A freeze dryer's cooling circuit needs its throttle. It takes liquid R404A at up to 28 bar and should pass about 3 kg an hour into an evaporator at -55 °C.

Positions are in mm from the floor under the cold pot's axis: x right, y rearward, z up. The drier's 2.1 mm socket opens rearward at (155, -185, 127). The evaporator's 2.1 mm bush, 10 mm long, opens rearward at (-116, 40, 540).

On the way, the liquid should be cooled by the suction line. This is 7.94 mm across and runs from (-40, 0, 220) rearward to y = 210, up to z = 655 and forward to y = 153. It shakes with the compressor, whose body fills x = -145 to 120 as far back as y = -17. A cushioned clip at (148, 28, 137) can hold spare length.

Yearly need: 300.

Bore and length set the flow. I chose copper tube of 2 mm with a 0.6 mm bore, 2.6 m long, which I estimate passes the 3 kg an hour; that is to be tested. Copper brazes well and carries heat to the suction line. A CNC bender shapes it.

Half the length, 2π x 25 x 8.25 = 1.3 m, is wound into a coil behind the compressor, where the clip holds it. The quarter turn is needed because the tube arrives heading rearward and leaves to the left.

About 0.6 m then lies along the suction line and is soldered to it, so that cold gas cools the liquid. Before that, more than 140 mm runs free and takes up the shaking.

Each end goes 30 mm into its joint, well past the braze, so that solder can't creep into the 0.6 mm bore. At 28 bar the wall bears 2.8 x (1+0.3²)/(1-0.3²) = 3.4 MPa.

The model, in build123d:

```python
"""Capillary."""

from build123d import *

POT_R = 110
POT_T = 1.5
COIL = (9.52, 0.75)
SUCTION = (7.94, 0.75)
CAPILLARY = (2, 0.7)
COIL_Z, COIL_PITCH, COIL_TURNS, TAIL_BEND, TAIL_END_Y, SOCKET = 540, 20, 5.75, 25, 153, 10
TAIL_LEAD, INLET_LEAD = 15, 40
TAIL_X = -TAIL_LEAD - TAIL_BEND
COIL_R = POT_R + POT_T + COIL[0] / 2
COIL_TOP = COIL_Z + COIL_PITCH * COIL_TURNS
COMPRESSOR_Y = -100
SUCTION_PORT = (TAIL_X, COMPRESSOR_Y + 100, 220)
CONDENSER_OUT = (155, -275, 127)
DRIER_L = 100
LINE_BEND = 30
SUCTION_Y = 210
CAPILLARY_R, CAPILLARY_TURNS, CAPILLARY_PITCH, CAPILLARY_Y = 25, 8.25, 2.5, 10
CAPILLARY_IN = 30
CUT = Mode.SUBTRACT
CAPILLARY_COIL = (CONDENSER_OUT[0] - CAPILLARY_R, CAPILLARY_Y, CONDENSER_OUT[2])


def tube(path, d, wall=None):
    with BuildPart() as piece:
        with BuildSketch(Plane(path @ 0, z_dir=path % 0)):
            Circle(d / 2)
            if wall:
                Circle(d / 2 - wall, mode=CUT)
        sweep(path=path)
    return piece.part


def run(points, radius):
    with BuildLine() as path:
        FilletPolyline(*points, radius=radius)
    return path.wire()


COIL_IN, COIL_OUT = (-COIL_R, INLET_LEAD, COIL_Z), (TAIL_X, TAIL_END_Y, COIL_TOP)


def windings(size, radius, pitch, turns, place):
    """The quarter turns of a right-hand coil of tube about the z of place, from its x on."""
    with BuildPart() as quarter:
        with BuildLine():
            Helix(pitch, pitch / 4, radius)
        with BuildSketch(Plane.XZ), Locations((radius, 0)):
            Circle(size[0] / 2)
            Circle(size[0] / 2 - size[1], mode=CUT)
        sweep(is_frenet=True)
    return [place * Pos(0, 0, pitch * i / 4) * Rot(0, 0, 90 * i) * quarter.part for i in range(round(4 * turns))]


def socketed(port, depth=SOCKET):
    return (port[0], port[1] - depth, port[2])


def beside(points, dx):
    return [(x + dx, y, z) for x, y, z in points]


SUCTION_RUN = [socketed(COIL_OUT), (TAIL_X, SUCTION_Y, COIL_TOP), (TAIL_X, SUCTION_Y, SUCTION_PORT[2]), socketed(SUCTION_PORT)]
DRIER_OUT = (CONDENSER_OUT[0], CONDENSER_OUT[1] + DRIER_L - SOCKET, CONDENSER_OUT[2])
CAPILLARY_X = TAIL_X - (SUCTION[0] + CAPILLARY[0]) / 2
RISER_Y, CAPILLARY_TOP = CAPILLARY_Y + CAPILLARY_R, DRIER_OUT[2] + CAPILLARY_TURNS * CAPILLARY_PITCH
CAPILLARY_RUN = [(CAPILLARY_COIL[0], RISER_Y, CAPILLARY_TOP), (CAPILLARY_X, RISER_Y, CAPILLARY_TOP), (CAPILLARY_X, RISER_Y, SUCTION_PORT[2]),
                 *beside(SUCTION_RUN[2:0:-1], CAPILLARY_X - TAIL_X), (CAPILLARY_X, TAIL_END_Y - SOCKET, COIL_TOP),
                 socketed(COIL_IN, -LINE_BEND), socketed(COIL_IN, CAPILLARY_IN)]

lead_in = tube(Edge.make_line(socketed(DRIER_OUT, CAPILLARY_IN), (DRIER_OUT[0], CAPILLARY_Y, DRIER_OUT[2])), *CAPILLARY)
coil = windings(CAPILLARY, CAPILLARY_R, CAPILLARY_PITCH, CAPILLARY_TURNS, Pos(CAPILLARY_COIL))

result = lead_in.fuse(*coil, tube(run(CAPILLARY_RUN, LINE_BEND), *CAPILLARY), glue=True, tol=0.001)
```
